This part joins the steel cup of an outer-rotor fan motor to its shaft, for five years of non-stop running at 1,900 rpm.

- Heights count from the outer face of the cup's floor, positive towards the stator.
- The floor is 4 mm thick, with a 19 mm centre hole and four 5 mm holes on a 36 mm circle. Drain holes begin 36 mm from the axis and stay open.
- The shaft is 12 mm, ground. It starts at -9 mm, is knurled where it is held, and has a groove of 10.5 mm root diameter from -2 to +1 mm.
- A spring, 16.4 mm outside and 12.8 mm inside, needs a flat seat at +6.5 mm. It pushes away from the stator with 95 N. The rotor's 27 N can add to that.
- The lower bearing is at +16.5 mm. The coils' insulator reaches down to +11 mm beyond 20 mm from the axis.
- The motor's torque goes from cup to wheel, not through this joint.
- Volume: 20,000 a year.

Cup and shaft must stay square and tight under 95 + 27 = 122 N along the axis. Zinc is die-cast round both in one shot, which fills every gap and needs no fitted bore. It melts near 420 °C, far below aluminium, which is kinder to the shaft.

Zinc in the shaft's groove carries the axial force: 122 N over π x 12 x 3 = 113 mm² is 1.1 MPa. Two discs, 46 mm across and 2.5 mm thick, hold the cup's floor between them and keep it square. The centre hole is round, so zinc also runs through the four 5 mm holes to stop the hub turning in the cup.

Between floor and bearing there is only 12.5 mm, and the spring needs 10 mm of it. The rest of the grip is therefore outside, in a 9 mm long boss. That gives 15.5 mm along the shaft. The boss has a wall of about 3.4 mm, a 1 mm radius at its foot and 1.5 degrees of draft.

CAD program (build123d, mm):

```python
"""Hub. Z = 0 is the free end of the boss, at -9 mm in the brief; the outer face of the cup's floor is at Z = 9, and Z rises towards the stator.

CUP_Z, UPPER_SEAT and CIRCLIP_Z count from the motor's flange face, 102.5 mm above the outer face of the cup's floor.
"""

from math import cos, radians, sin, tan
from build123d import *

CUP_T = 4
CUP_Z = -102.5
CUP_HOLE = 19
KEYS = 4
KEY_R = 18
KEY_D = 5
HUB_R, HUB_T, HUB_BOSS_R, HUB_BOSS_H = 23, 2.5, 9.5, 9
SHAFT_D = 12
BEARING_W = 8
UPPER_SEAT = -33
CIRCLIP_T, CIRCLIP_GROOVE, CIRCLIP_SLOT = 1, 11.5, 1.1  # DIN 471 groove
SHAFT_Z, CIRCLIP_Z = CUP_Z - HUB_BOSS_H, UPPER_SEAT + BEARING_W
SHAFT_L = CIRCLIP_Z + 3.5 - SHAFT_Z
JOURNAL_D = SHAFT_D - 0.02  # f5, 0.008 loose in the tightest bore, so that the spring slides the inner rings
SHAFT_GROOVES = [(7, 3, 10.5), (CIRCLIP_Z + CIRCLIP_T - CIRCLIP_SLOT - SHAFT_Z, CIRCLIP_SLOT, CIRCLIP_GROOVE)]  # from, width, root
UP = (Align.CENTER, Align.CENTER, Align.MIN)
DOWN = (Align.CENTER, Align.CENTER, Align.MAX)


def polar(r, angle):
    return r * cos(radians(angle)), r * sin(radians(angle))


KEY_HOLES = [polar(KEY_R, 360 / KEYS * k) for k in range(KEYS)]


def turned(*corners):
    with BuildPart() as body:
        with BuildSketch(Plane.XZ):
            Polygon(*corners, align=None)
        revolve()
    return body.part


def ring(outer, inner, height, z=0):
    return turned((inner / 2, z), (outer / 2, z), (outer / 2, z + height), (inner / 2, z + height))


def make_shaft():  # knurled and grooved where the hub is cast round it
    with BuildPart() as shaft:
        Cylinder(JOURNAL_D / 2, SHAFT_L, align=UP)
        chamfer(shaft.edges().sort_by(Axis.Z)[-1], 0.5)
        with Locations((0, 0, SHAFT_L)):  # centre hole
            Cone(0, 2 * tan(radians(30)), 2, align=DOWN, mode=Mode.SUBTRACT)
        for z, width, root in SHAFT_GROOVES:
            add(ring(SHAFT_D + 1, root, width, z), mode=Mode.SUBTRACT)
    return shaft.part


with BuildPart() as hub:
    for z, radius, height in ((HUB_BOSS_H, HUB_R, -HUB_T), (HUB_BOSS_H + CUP_T, HUB_R, HUB_T), (HUB_BOSS_H, HUB_BOSS_R, -HUB_BOSS_H)):
        with BuildSketch(Plane.XY.offset(z)):
            Circle(radius)
        extrude(amount=height, taper=1.5)
    fillet([e for e in hub.edges().filter_by(GeomType.CIRCLE) if e.radius < HUB_BOSS_R and e.arc_center.Z > 1], 1)
    with BuildSketch(Plane.XY.offset(HUB_BOSS_H)):  # the metal that runs through the cup and keys it
        Circle(CUP_HOLE / 2)
        with Locations(KEY_HOLES):
            Circle(KEY_D / 2)
    extrude(amount=CUP_T)
    add(make_shaft(), mode=Mode.SUBTRACT)

result = hub.part
```
